- Holds a robot's internal wiring harness still on either side of a turning joint, so that only the length between moves.
- Seat: two flat round seats, 8 to 11 mm across, for M4 screws 26 mm apart. Datum: the midpoint between them.
- The harness runs at right angles to the line of the threads. It is 13 to 16 mm thick and is strapped down 20 mm from that line with an ordinary cable tie, which must not slip off the end.
- A fitter may tug the harness with 100 N, square to the seat.
- Inside closed housings, some grease.
- Four per arm, 6,000 a year.

A flat T does the job without a bend. The foot, 12 × 38 mm, spans both seats with 4.5 mm holes. A tongue 12 mm wide runs out from its middle, and the harness lies along it under the tie.

The tongue widens to 16.8 mm from 24 mm to its end at 29 mm. These barbs stop the tie from sliding off, and their corners are rounded.

The tug decides the thickness. The tongue is free from the foot's edge, 14 mm from the tie, so 100 N gives 1.4 N m. At 3 mm thick the section modulus is 12 × 3² / 6 = 18 mm³ and the stress 78 MPa, far below what S355 yields at. Laser cutting needs no tool for this outline. The blanks are then deburred, because wires lie on them, and zinc plated.

The part in CadQuery (millimetres):

```python
"""Cable plate."""

import cadquery as cq

CLEARANCE = {3: 3.4, 4: 4.5, 5: 5.5, 6: 6.6, 8: 9}
TIE_HOLES = [(0, 13), (0, -13)]
TIE_PLATE, TIE_TONGUE, TIE_AT = 3, 12, 20  # thickness, width of the tongue, place of the tie on it


def tongue(start, tie, width=TIE_TONGUE):
    """The strip that a bundle is tied to; its barbs keep the tie on."""
    barb = width / 5
    neck, tip = tie + width / 3, tie + 0.75 * width
    strip = cq.Workplane("XY", origin=(start, 0, 0)).box(neck - start, width, TIE_PLATE, centered=(False, True, False))
    head = (
        cq.Workplane("XY", origin=(neck, 0, 0))
        .box(tip - neck, width + 2 * barb, TIE_PLATE, centered=(False, True, False))
        .edges("|Z and <X")
        .fillet(0.4 * barb)
        .edges("|Z and >X")
        .fillet(0.8 * barb)
    )
    return strip.union(head)


def tie_foot(holes=TIE_HOLES, width=TIE_TONGUE, screw=4):
    length, height = (2 * place + max(width, 2.5 * screw) for place in holes[0])
    return (
        cq.Workplane("XY")
        .box(length, height, TIE_PLATE, centered=(True, True, False))
        .edges("|Z")
        .fillet(3)
        .faces(">Z")
        .workplane(origin=(0, 0, 0))
        .pushPoints(holes)
        .hole(CLEARANCE[screw])
    )


result = tie_foot().union(tongue(0, TIE_AT))
```
